The wiring of a benchtop machine lies in recesses cut into its 480 mm square base from below, and they need closing. Measured from the base's middle, with y to the rear, there is a round chamber of Ø104 at (0, -10), a 28 mm channel running back from it, and a bay 96 mm wide from y = 170 to the rear edge at 240. In the chamber a flat coil of four leads lies straight on this part and slides on it whenever the column above turns through its 185°. M3 threads 8 mm deep wait at x = ±58 and y = -44, 92 and 228. The base stands 10 mm above the bench, and temperature may change by 30 °C between store and lab. We need 40 a year.

The leads rub on this part for the machine's whole life, so it should be slippery and must not cut their jackets. Acetal sheet does both and insulates as well. A flat laser blank needs no tooling.

The sheet is 128 x 306 mm. It overlaps the chamber by 12 mm at each side and 6 mm in front, and stops 2 mm short of the base's rear edge. At 3 mm thick, with button heads 1.7 mm high below it, it still clears the bench by 5 mm.

Acetal grows far more than metal: over the 272 mm between the end screws, 272 x 0.00011 x 30 = 0.9 mm, or 0.45 mm at each end. The holes are therefore Ø4 for M3 screws, which gives 0.5 mm each way. The corners have a 2 mm radius.

The model, in build123d:

```python
"""Cable cover."""

from build123d import *

CABLE_COVER_W, CABLE_COVER_Y, CABLE_COVER_T, CABLE_COVER_HOLE = 128, (-68, 238), 3, 4  # the coil slides on it; its holes let the acetal expand
CABLE_COVER_SCREWS = [(x, y) for x in (-58, 58) for y in (-44, 92, 228)]
BOARD_CORNER = 2

with BuildPart() as cover:
    with BuildSketch():
        with Locations((0, sum(CABLE_COVER_Y) / 2)):
            RectangleRounded(CABLE_COVER_W, CABLE_COVER_Y[1] - CABLE_COVER_Y[0], BOARD_CORNER)
        with Locations(*CABLE_COVER_SCREWS):
            Circle(CABLE_COVER_HOLE / 2, mode=Mode.SUBTRACT)
    extrude(amount=CABLE_COVER_T)

result = cover.part
```
